This part closes the back of a servo motor and holds its rear bearing. Depths run rearward from the frame joint; angles start at the power connector and run anticlockwise, seen from behind.

- Frame: bore 120.06 mm, spigot room 4.3 mm; 1.5 mm O-ring round the spigot, in the frame's 124 mm rebate; M5 threads at (59.5, 33.5) mm and every quarter turn.
- Bearing: 47 × 14 mm, depth 15 to 29; 316 N radial, 218 N rearward. Its retainer plate takes three M4 at radius 29, 60/180/300°.
- Encoder: 40 mm bore, face at 34; three M3 at radius 29, 0/120/240°.
- Cover: 69 mm spigot, 1.8 mm long, with 1.5 mm O-ring; face at 36; three M4 at radius 47, 60/180/300°.
- Connector: face 80.5 mm from the axis, centred at depth 18; 35 mm flange on a 0.5 mm gasket, M3 on a 27 mm square; 24 mm barrel.
- Earth: M4 at radius 44, −28°, face at 23.
- Winding: 110 mm across, to depth 10 with its wire ends; four leads pass behind it to the connector.
- Sheds heat to still air. IP67. 40,000 a year.

Bearing, encoder, cover and connector all locate here, so one A380 die casting carries them, with 0.5 mm left on the machined seats. The drum's wall is about 3 mm, and its hollow starts 113 mm wide to clear the winding.

A hub with a 3 mm wall holds the bearing. Its face stops at 15.2 mm, 0.2 mm behind the bearing's, so the retainer clamps the ring and not the hub. The 40 mm bore behind leaves a 3.5 mm shoulder for the rearward load.

Five webs, 3 mm wide, tie the hub to the drum. The sixth place, toward the connector, stays open for the leads. A slide forms the connector's window, cross-shaped to pass between the four screw bosses.

Thirty-six fins add cooling surface. They run along the die's pull and thin from 2.6 to 1.6 mm. The cover's O-ring lies in a 73 mm rebate, 1.15 mm deep, which squeezes it by 23%.

The part in FreeCAD (millimetres):

```python
"""Rear bracket."""

import math
import FreeCAD as App
import Part
from FreeCAD import Vector

STOCK = 0.5  # left on faces that are machined
DRAFT, FINE_DRAFT, CORE_DRAFT = 1.5, 1, 2  # degrees
TAP_DRILL = {2.5: 2.05, 3: 2.5, 4: 3.3, 5: 4.2}
CLEARANCE = {2.5: 2.9, 3: 3.4, 4: 4.5, 5: 5.5}
DRILL_POINT = 140
LEAD_IN = 0.5
FLANGE = 130
FRAME_REAR = 65
BARREL_D = 128
COLUMN_AT, COLUMN_H, COLUMN_ROOT = 32.5, 64.5, 45
RIB_W = 1.5
RIB_PITCH = 5
COLUMN_W = 2 * RIB_PITCH + RIB_W
TIE_AT = (59.5, 33.5)  # the housing screw of one side
TIE_THREAD = 5
FRAME_BORE = 120
SPIGOT_L = 3.75
SPIGOT_EASE = 0.3
REGISTER_EASE = 0.2
SWELL = 0.06  # the shrunk-in stator opens the frame's bore by this; the spigot is cut to that size, and fits within 0.05
REAR_SPIGOT = FRAME_BORE + SWELL
REBATE_DEPTH = 1.15
BRACKET_L, PLATE_T, LUG_T, BAR_W = 36, 4, 10, 45
DRUM_D, DRUM_EDGE, DRUM_ROOT, SEAT_BLEND = 118, 2, 3.5, 3
FIN_PITCH, FIN_T, FIN_END, FIN_CIRCLE = 6, 2.6, 32.5, 127.4
FIN_PLACES = [FIN_PITCH * k for k in range(-6, 5)]
BRACKET_ROOM_D, BRACKET_FLOOR, REAR_HUB_D, HUB_SHORT = 113, 31.5, 53, 0.2
WEB_W, WEB_FRONT, INNER_BOSS_D = 3, 23, 8
SHOULDER_BORE, COVER_SEAT_D, COVER_SEAT_DEPTH, COVER_REBATE_D = 40, 69.2, 2, 73
HUB_SCREW_R, HUB_BOSS_SHORT, RETAINER_TAP, RETAINER_DRILL = 29, 1, 11, 13.5  # retainer and encoder screws
THREE_WAYS, BETWEEN_WAYS = (60, 180, 300), (0, 120, 240)
EARTH_R, EARTH_ANGLE, EARTH_FACE = 44, -28, 23
EARTH_TAP, EARTH_DRILL, COVER_TAP, COVER_DRILL, BASE_TAP, BASE_DRILL = 7, 9.5, 8, 10.5, 7, 9
COVER_BOSS_FRONT = 22.5
LUG_POCKET_D, LUG_POCKET_L, LUG_POCKET_AT = 3.2, 7, (53.8, 35)
POWER_AT, POWER_SEAT_X, POWER_SQUARE, POWER_CORNER, POWER_HOLES = 18, 80.5, 35, 3, 27
POWER_ROOM, POWER_BOSS = 29, 6.4
POWER_TAP = 7
POWER_DRILL = 9
EAR_R = 47
REAR_BEARING, REAR_BEARING_AT = (20, 47, 14, 28.6), 80  # 6204
ORIGIN, AXIS = Vector(0, 0, 0), Vector(0, 0, 1)


def slope(angle):
    return math.tan(math.radians(angle))


def polar(radius, angle):
    return radius * math.cos(math.radians(angle)), radius * math.sin(math.radians(angle))


def turn(corner, angle):
    """A corner (x, y) or (x, y, radius) turned about the axis."""
    c, s = polar(1, angle)
    return (corner[0] * c - corner[1] * s, corner[0] * s + corner[1] * c, *corner[2:])


def square(side):
    return [(x * side / 2, y * side / 2) for x, y in ((1, 1), (-1, 1), (-1, -1), (1, -1))]


def outline(*corners):
    """A face through corners (x, y), or (x, y, radius) where it is rounded."""
    points = [Vector(c[0], c[1], 0) for c in corners]
    starts, arcs, ends = [], [], []
    for i, corner in enumerate(corners):
        point = points[i]
        if len(corner) == 3:
            radius = corner[2]
            back = (points[i - 1] - point).normalize()
            ahead = (points[(i + 1) % len(points)] - point).normalize()
            half = back.getAngle(ahead) / 2
            reach = radius / math.tan(half)
            middle = point + (back + ahead).normalize() * (radius / math.sin(half) - radius)
            starts.append(point + back * reach)
            ends.append(point + ahead * reach)
            arcs.append(Part.Arc(starts[-1], middle, ends[-1]).toShape())
        else:
            starts.append(point)
            ends.append(point)
            arcs.append(None)
    edges = []
    for i, arc in enumerate(arcs):
        if arc:
            edges.append(arc)
        edges.append(Part.LineSegment(ends[i], starts[(i + 1) % len(starts)]).toShape())
    return Part.Face(Part.Wire(edges))


def revolved(*corners):
    """Half a section revolved about Z: corners (radius, z) or (radius, z, rounding)."""
    return outline(*corners).rotated(ORIGIN, Vector(1, 0, 0), 90).revolve(ORIGIN, AXIS, 360)


def pad(x0, x1, y0, y1, radius, z):
    """A rectangle with rounded corners at height z."""
    return outline((x0, y0, radius), (x1, y0, radius), (x1, y1, radius), (x0, y1, radius)).translated(Vector(0, 0, z))


def drafted_pad(x0, x1, y0, y1, radius, z, amount, draft):
    """A block on a pad, from height z on by amount, that narrows by the draft."""
    d = abs(amount) * slope(draft)
    end = pad(x0 + d, x1 - d, y0 + d, y1 - d, radius - d, z + amount)
    return Part.makeLoft([pad(x0, x1, y0, y1, radius, z).OuterWire, end.OuterWire], True, True)


def tapped_hole(thread, tapped, drilled):
    """A blind tapped hole that goes down from z = 0."""
    core = TAP_DRILL[thread] / 2
    return revolved((0, 0), (thread / 2, 0), (thread / 2, -tapped), (core, -tapped), (core, -drilled), (0, -drilled - core / slope(DRILL_POINT / 2)))


def tapped_holes(places, thread, tapped, drilled):
    """Blind tapped holes to subtract, one going down from each place."""
    hole = tapped_hole(thread, tapped, drilled)
    return [hole.transformed(place.toMatrix()) for place in places]


def cored_holes(places, thread, height):
    """Tapered pins of the die, from the stock under z = 0 upward, for screw holes that are drilled out."""
    r = (CLEARANCE[thread] - STOCK) / 2
    return [Part.makeCone(r, r - (height + STOCK) * slope(CORE_DRAFT), height + STOCK, Vector(x, y, -STOCK)) for x, y in places]


def ring_of(count, shape):
    return [shape.rotated(ORIGIN, AXIS, 360 * k / count) for k in range(count)]


UPRIGHT = App.Rotation()
FLIP = App.Rotation(Vector(1, 0, 0), 180)
SIDEWAYS = App.Rotation(Vector(1, 1, 1), 120)  # x to y, y to z, z to x
TIES = [turn(TIE_AT, 90 * k) for k in range(4)]
EARS = [polar(EAR_R, a) for a in THREE_WAYS]
RETAINER_SCREWS = [polar(HUB_SCREW_R, a) for a in THREE_WAYS]
BASE_SCREWS = [polar(HUB_SCREW_R, a) for a in BETWEEN_WAYS]
EARTH = polar(EARTH_R, EARTH_ANGLE)
POWER_SEAT = App.Placement(Vector(POWER_SEAT_X, 0, POWER_AT), SIDEWAYS)
REAR_SHOULDER = REAR_BEARING_AT + REAR_BEARING[2] - FRAME_REAR
REAR_HUB_FACE = REAR_BEARING_AT - FRAME_REAR + HUB_SHORT
HUB_BOSS_FACE = REAR_HUB_FACE + HUB_BOSS_SHORT


def bracket_room():
    """The drum's hollow, before hub, webs and bosses stand in it."""
    room, start = BRACKET_ROOM_D / 2, -SPIGOT_L - STOCK
    return revolved((0, start), (room, start), (room - (BRACKET_FLOOR - start) * slope(CORE_DRAFT), BRACKET_FLOOR, 1), (0, BRACKET_FLOOR))


def power_window():
    """The way for the leads, from the seat into the drum: a cross between the four screw bosses."""
    wall, boss = POWER_ROOM / 2, (POWER_HOLES - POWER_BOSS) / 2
    corners = [turn(c, 90 * k) for k in range(4) for c in ((wall, boss, 1), (boss, boss, 3), (boss, wall, 1))]
    depth = POWER_SEAT_X + 5 - BRACKET_ROOM_D / 2
    mouth = outline(*corners).OuterWire
    end = mouth.makeOffset2D(-depth * slope(CORE_DRAFT), join=2).Wires[0]
    window = Part.makeLoft([mouth.translated(Vector(0, 0, STOCK)), end.translated(Vector(0, 0, STOCK - depth))], True, True)
    return window.transformed(POWER_SEAT.toMatrix())


def lug_pockets():
    """They core the lugs out from the joint face."""
    pin = Part.makeCone(LUG_POCKET_D / 2, LUG_POCKET_D / 2 - LUG_POCKET_L * slope(CORE_DRAFT), LUG_POCKET_L + STOCK, Vector(*LUG_POCKET_AT, -STOCK))
    return ring_of(4, pin)


def seat_blends():
    """The rounds between the sides of the power seat and the drum."""
    wires = []
    for z in (PLATE_T, FIN_END):
        drum = DRUM_D / 2 - (z - PLATE_T) * slope(DRAFT) - 0.02
        side = POWER_SQUARE / 2 + (POWER_AT - z) * slope(FINE_DRAFT) - 0.02
        y = side + SEAT_BLEND
        x = math.sqrt((drum + SEAT_BLEND) ** 2 - y**2)
        centre = Vector(x, y, 0)
        on_side = Vector(x, side, 0)
        on_drum = centre * (drum / (drum + SEAT_BLEND))
        middle = centre + (on_side + on_drum - centre * 2).normalize() * SEAT_BLEND
        lines = Part.makePolygon([
            on_side,
            Vector(x, side - 1, 0),
            Vector(*polar(drum - 1, math.degrees(math.asin(side / drum))), 0),
            Vector(*polar(drum - 1, math.degrees(math.atan2(y, x))), 0),
            on_drum,
        ])
        wire = Part.Wire(lines.Edges + [Part.Arc(on_drum, middle, on_side).toShape()])
        wires.append(wire.translated(Vector(0, 0, z)))
    blend = Part.makeLoft(wires, True, True)
    return [blend, blend.mirror(ORIGIN, Vector(0, 1, 0))]


def bracket_casting():
    """The rear bracket as it leaves the die; it parts at the back of its front plate."""
    out, fine, core = slope(DRAFT), slope(FINE_DRAFT), slope(CORE_DRAFT)
    start, back, drum, spigot, top = -SPIGOT_L - STOCK, BRACKET_L + STOCK, DRUM_D / 2, FRAME_BORE / 2 + STOCK, COLUMN_H + PLATE_T * out
    seat, floor, rebate, ledge = COVER_SEAT_D / 2 - STOCK, BRACKET_L - COVER_SEAT_DEPTH + STOCK, COVER_REBATE_D / 2 - STOCK, back - REBATE_DEPTH
    bore, hub, half = REAR_BEARING[1] / 2 - STOCK, REAR_HUB_D / 2, POWER_SQUARE / 2

    inside = revolved((0, REAR_HUB_FACE - STOCK), (hub, REAR_HUB_FACE - STOCK), (hub + 0.6, BRACKET_FLOOR, 1.5), (hub + 3, BRACKET_FLOOR),
                      (hub + 3, BRACKET_FLOOR + 1), (0, BRACKET_FLOOR + 1))
    bosses = []
    for places, front in ((RETAINER_SCREWS + BASE_SCREWS, HUB_BOSS_FACE), (EARS, COVER_BOSS_FRONT), ([EARTH], EARTH_FACE - STOCK)):
        height = BRACKET_FLOOR + 1 - front
        for x, y in places:
            bosses.append(Part.makeCone(INNER_BOSS_D / 2, INNER_BOSS_D / 2 + height * core, height, Vector(x, y, front)))
    inside = inside.multiFuse(bosses)
    web = drafted_pad(hub, drum - 2, -WEB_W / 2, WEB_W / 2, 0.5, BRACKET_FLOOR + 1, WEB_FRONT - BRACKET_FLOOR - 1, CORE_DRAFT)
    inside = inside.multiFuse(ring_of(6, web)[1:]).removeSplitter()

    casting = revolved((0, start), (spigot, start), (spigot + SPIGOT_L * out, -STOCK, 0.6), (BARREL_D / 2, -STOCK), (BARREL_D / 2 + PLATE_T * out, PLATE_T),
                       (drum, PLATE_T, DRUM_ROOT), (drum - (BRACKET_L - PLATE_T) * out, back, DRUM_EDGE + STOCK), (0, back))
    for y, width in ((0, BAR_W), (COLUMN_AT, COLUMN_W), (-COLUMN_AT, COLUMN_W)):  # bar, lug and pad of each side
        bar = drafted_pad(COLUMN_ROOT, top, y - width / 2, y + width / 2, 0.8, PLATE_T, -PLATE_T - STOCK, DRAFT)
        casting = casting.multiFuse(ring_of(4, bar)).removeSplitter()
    lug = drafted_pad(COLUMN_ROOT - 4, top, COLUMN_AT - COLUMN_W / 2, COLUMN_AT + COLUMN_W / 2, 0.8, PLATE_T, LUG_T - PLATE_T, DRAFT)
    casting = casting.multiFuse(ring_of(4, lug)).removeSplitter()
    fins = []
    for y in FIN_PLACES:
        tip = math.sqrt((FIN_CIRCLE / 2) ** 2 - (abs(y) + FIN_T / 4) ** 2)
        fin = drafted_pad(tip - 12, tip, y - FIN_T / 2, y + FIN_T / 2, 1, PLATE_T, FIN_END - PLATE_T, FINE_DRAFT)
        fins += ring_of(4, fin)[0 if y < -half - FIN_T else 1:]  # the seat takes the place of most on its side
    casting = casting.multiFuse(fins).removeSplitter()
    wide, narrow = half + POWER_SQUARE * fine / 2, half - POWER_SQUARE * fine / 2
    block = outline((-wide + 0.1, POWER_AT - half, POWER_CORNER), (wide - 0.1, POWER_AT - half, POWER_CORNER), (wide, PLATE_T),
                    (narrow, POWER_AT + half, POWER_CORNER), (-narrow, POWER_AT + half, POWER_CORNER), (-wide, PLATE_T))
    block = block.transformed(App.Placement(Vector(COLUMN_ROOT, 0, 0), SIDEWAYS).toMatrix())
    casting = casting.fuse(block.extrude(Vector(POWER_SEAT_X + STOCK - COLUMN_ROOT, 0, 0))).removeSplitter()
    casting = casting.multiFuse(seat_blends()).removeSplitter()
    casting = casting.cut(bracket_room())
    casting = casting.fuse(inside).removeSplitter()
    casting = casting.cut(revolved(
        (0, start), (bore, start), (bore, REAR_HUB_FACE - STOCK), (bore - REAR_BEARING[2] * core, REAR_SHOULDER - STOCK, 0.8),
        (SHOULDER_BORE / 2 - STOCK, REAR_SHOULDER - STOCK), (SHOULDER_BORE / 2 - STOCK - 0.3, floor), (seat - 0.1, floor, 0.6), (seat, ledge),
        (rebate - 0.1, ledge, 0.6), (rebate, back), (0, back)))  # cored bearing bore and cover seat
    return casting.cut([power_window(), *cored_holes(TIES, TIE_THREAD, LUG_T), *lug_pockets()])


far, spigot, bore, seat, floor = FLANGE, REAR_SPIGOT / 2, REAR_BEARING[1] / 2, COVER_SEAT_D / 2, BRACKET_L - COVER_SEAT_DEPTH
rebate, ledge, ease = COVER_REBATE_D / 2, BRACKET_L - REBATE_DEPTH, REGISTER_EASE
bracket = bracket_casting()
bracket = bracket.cut(revolved(
    (far, 0), (spigot, 0), (spigot, SPIGOT_EASE - SPIGOT_L), (spigot - SPIGOT_EASE, -SPIGOT_L), (HUB_SCREW_R, -SPIGOT_L), (HUB_SCREW_R, REAR_HUB_FACE),
    (bore + LEAD_IN, REAR_HUB_FACE), (bore, REAR_HUB_FACE + LEAD_IN), (bore, REAR_SHOULDER), (SHOULDER_BORE / 2, REAR_SHOULDER),
    (SHOULDER_BORE / 2, floor - LEAD_IN), (SHOULDER_BORE / 2 + LEAD_IN, floor), (seat, floor), (seat, ledge), (rebate, ledge),
    (rebate, BRACKET_L - ease), (rebate + ease, BRACKET_L), (far, BRACKET_L), (far, BRACKET_L + 2), (0, BRACKET_L + 2), (0, -SPIGOT_L - 2),
    (far, -SPIGOT_L - 2)))  # joint face, spigot, bearing seat, and the cover's seat with its O-ring rebate
bracket = bracket.cut(Part.makeBox(2, 2 * POWER_SQUARE, 2 * POWER_SQUARE, Vector(POWER_SEAT_X, -POWER_SQUARE, POWER_AT - POWER_SQUARE)))
bracket = bracket.cut(Part.makeCylinder(INNER_BOSS_D / 2 + 1, 2, Vector(*EARTH, EARTH_FACE - 2)))  # spot face
bracket = bracket.cut([Part.makeCylinder(CLEARANCE[TIE_THREAD] / 2, BRACKET_L, Vector(x, y, 0)) for x, y in TIES])
bracket = bracket.cut(tapped_holes([App.Placement(Vector(x, y, HUB_BOSS_FACE), FLIP) for x, y in RETAINER_SCREWS], 4, RETAINER_TAP, RETAINER_DRILL))
bracket = bracket.cut(tapped_holes([App.Placement(Vector(x, y, BRACKET_L), UPRIGHT) for x, y in EARS], 4, COVER_TAP, COVER_DRILL))
bracket = bracket.cut(tapped_holes([App.Placement(Vector(x, y, floor), UPRIGHT) for x, y in BASE_SCREWS], 3, BASE_TAP, BASE_DRILL))
bracket = bracket.cut(tapped_holes([App.Placement(Vector(*EARTH, EARTH_FACE), FLIP)], 4, EARTH_TAP, EARTH_DRILL))
bracket = bracket.cut(tapped_holes([POWER_SEAT * App.Placement(Vector(x, y, 0), UPRIGHT) for x, y in square(POWER_HOLES)], 3, POWER_TAP, POWER_DRILL))

result = bracket.removeSplitter()
Part.show(result)
```
